- Datum: centreline, bottom edge and rear plane of a see-through drying cabinet, 300 mm wide and 508 mm high without feet.
- This piece ties floor, side walls, top and back together, airtight, and holds the rear ends of the shelf runners.
- Back: clear pane 292 x 500 x 3 mm, which must not stand out behind the rear plane.
- Side walls and top end 7 mm ahead of the rear plane, the floor 7.5 mm. Side walls: inner faces 287 mm apart, 293 mm over the outside. Deck 9 mm up, ceiling 499.5 mm up. The floor's underside is 3.5 mm up, the top's outside 504.5 mm. Round the foot screws, the floor's bosses, 8.4 mm wide, reach down to 3 mm and stand on this piece. From 35.3 mm ahead of the rear plane, the floor widens to the cabinet's full 300 mm.
- Runner pegs, 4.5 wide and 4 high: 133 mm either side, undersides 75, 175, 275 and 375 mm up, tips 12 mm ahead of the rear plane. Up to 20 N each.
- Shelves, 4 mm thick, lie level with the pegs' tops. They must stop 19 mm ahead of the rear plane.
- Foot screws, 4.2 mm thick, pass up at 131.5 mm either side, 22 mm ahead.
- Indoors, 5 to 40 °C. 3,000 a year.

The piece is a shallow tray with fine detail on both faces, and 3,000 a year pay for a mould. ABS in 3 mm walls is tough enough, and bonds well with sealant.

- From behind, a rebate 4 mm deep takes the back. Ten pips, 0.5 mm high, set the sealant's thickness, and the pane ends 0.5 mm inside the rear plane. The opening is 256 x 462 mm, so the view stays wide.
- From the front, a skirt 35 mm deep and an inner rib 5 mm high form a groove for the panels. The rib has 0.3 mm of play, and both edges have lead-ins, because all panels enter at once.
- The runners' pegs go into square sockets, 5.2 mm inside and 12 mm deep. Their mouths stand 19 mm ahead of the rear plane and about 3 mm higher than the pegs' tops, so they also stop the shelves.
- Slots in the bottom skirt clear the foot screws.

The part in CadQuery (millimetres):

```python
"""Rear frame. Lies on its back, rear plane at z = 0, y up the cabinet from mid-height, 254 mm above the bottom edge.

HEIGHT, FRAME_Z, DOOR_Z, FLOOR_Z, TOP_Z and LEVELS count from the bench, 12 mm below the bottom edge;
FOOT_YS count from the cabinet's front, 380 mm ahead of the rear plane.
"""

from math import radians, tan
import cadquery as cq

WIDTH, DEPTH, HEIGHT = 300, 380, 520
WALL, RIB, PANE = 3, 1.8, 3
DRAFT, CORNER = 0.5, 4
BOND, LEAD = 0.5, 1  # line of clear adhesive sealant, needled in along the frame's lead-ins once the panels are home
FOOT_H = 12
FOOT_HOLE = 4.5
SKIRT_SLOT = FOOT_HOLE + 2 * BOND  # for the foot screws
FOOT_X, FOOT_YS = 131.5, (50, 358)
FRAME_H, FRAME_D = HEIGHT - FOOT_H, 35
FRAME_Z = FOOT_H + FRAME_H / 2
INSIDE_X = WIDTH / 2 - WALL  # of the skirt
BOX_W = 2 * (INSIDE_X - BOND)  # over the side walls
DOOR_H = 500
DOOR_Z = HEIGHT - DOOR_H / 2
BACK_SINK, BACK_SIGHT_W, BACK_SIGHT_H = 4, 256, 462
PIP_D, PIP_PITCH, PIPS = 4, (280, 120), (2, 5)  # set the back's bond line
GROOVE_D, GROOVE_PLAY = 5, 0.3
SOCKET_X, SOCKET, SOCKET_HOLE, SOCKET_D = 133, 9, 5.2, 12
SOCKET_DROP = 0.05
TOP_T = 5
TOP_Z = HEIGHT - WALL - BOND - TOP_T
FLOOR_Z = 21
LEVELS = [91 + 100 * i for i in range(4)]  # the shelves' undersides
RUNNER_T = 4
PEG_SEATS = [(s * SOCKET_X, z - RUNNER_T - FRAME_Z) for z in LEVELS for s in (-1, 1)]  # the pegs' undersides, from mid-height


def level(z, at=(0, 0)):
    return cq.Workplane("XY", origin=(at[0], at[1], z))


def rounded(width, height, radius):
    return cq.Sketch().rect(width, height).vertices().fillet(radius)


def lead_in(body):
    """Chamfer the mouth of the opening in the top face."""
    mouth = body.faces(">Z").val().innerWires()[0]
    return body.newObject(mouth.Edges()).chamfer(LEAD)


face = BACK_SINK + WALL
sockets = [(x, y + SOCKET_HOLE / 2 - SOCKET_DROP) for x, y in PEG_SEATS]
rib_w, rib_h = BOX_W - 2 * (PANE + GROOVE_PLAY), TOP_Z - FLOOR_Z - 2 * GROOVE_PLAY
rib_at = (0, (FLOOR_Z + TOP_Z) / 2 - FRAME_Z)

frame = level(0).placeSketch(rounded(WIDTH, FRAME_H, CORNER)).extrude(FRAME_D, taper=DRAFT)
flare = 2 * (FRAME_D - face) * tan(radians(DRAFT))
frame = frame.cut(
    level(FRAME_D)
    .rect(WIDTH - 2 * WALL + flare, FRAME_H - 2 * WALL + flare)
    .extrude(face - FRAME_D, taper=DRAFT)
)
frame = lead_in(frame)

# Rebate for the back
frame = frame.cut(
    level(0)
    .placeSketch(rounded(WIDTH - 2 * WALL, FRAME_H - 2 * WALL, CORNER - WALL))
    .extrude(BACK_SINK, taper=DRAFT)
)
frame = frame.union(level(BACK_SINK).rarray(*PIP_PITCH, *PIPS).circle(PIP_D / 2).extrude(-BOND))

# Rib that makes a groove for floor, sides and top
rib = level(face, rib_at).rect(rib_w, rib_h).extrude(GROOVE_D, taper=DRAFT).faces(">Z").edges().chamfer(LEAD)
frame = frame.union(rib).cut(
    level(face + GROOVE_D, rib_at)
    .placeSketch(rounded(rib_w - 2 * RIB, rib_h - 2 * RIB, 1))
    .extrude(-GROOVE_D, taper=DRAFT)
)
frame = frame.cut(
    level(face, (0, DOOR_Z - FRAME_Z))
    .placeSketch(rounded(BACK_SIGHT_W, BACK_SIGHT_H, CORNER))
    .extrude(-WALL, taper=DRAFT)
)

# Sockets for the runners' rear pegs
socket = (
    level(face)
    .rect(SOCKET, SOCKET)
    .extrude(SOCKET_D, taper=DRAFT)
    .cut(level(face + SOCKET_D).rect(SOCKET_HOLE, SOCKET_HOLE).extrude(-SOCKET_D, taper=DRAFT))
)
socket = lead_in(socket).val()
frame = frame.union(level(0).pushPoints(sockets).eachpoint(lambda loc: socket.moved(loc)))

frame = frame.cut(
    level(FRAME_D)
    .pushPoints([(s * FOOT_X, (WALL - FRAME_H) / 2) for s in (-1, 1)])
    .rect(SKIRT_SLOT, 2 * WALL)
    .extrude(DEPTH - FRAME_D - FOOT_YS[1] - SKIRT_SLOT / 2, taper=DRAFT)
)

result = frame
```
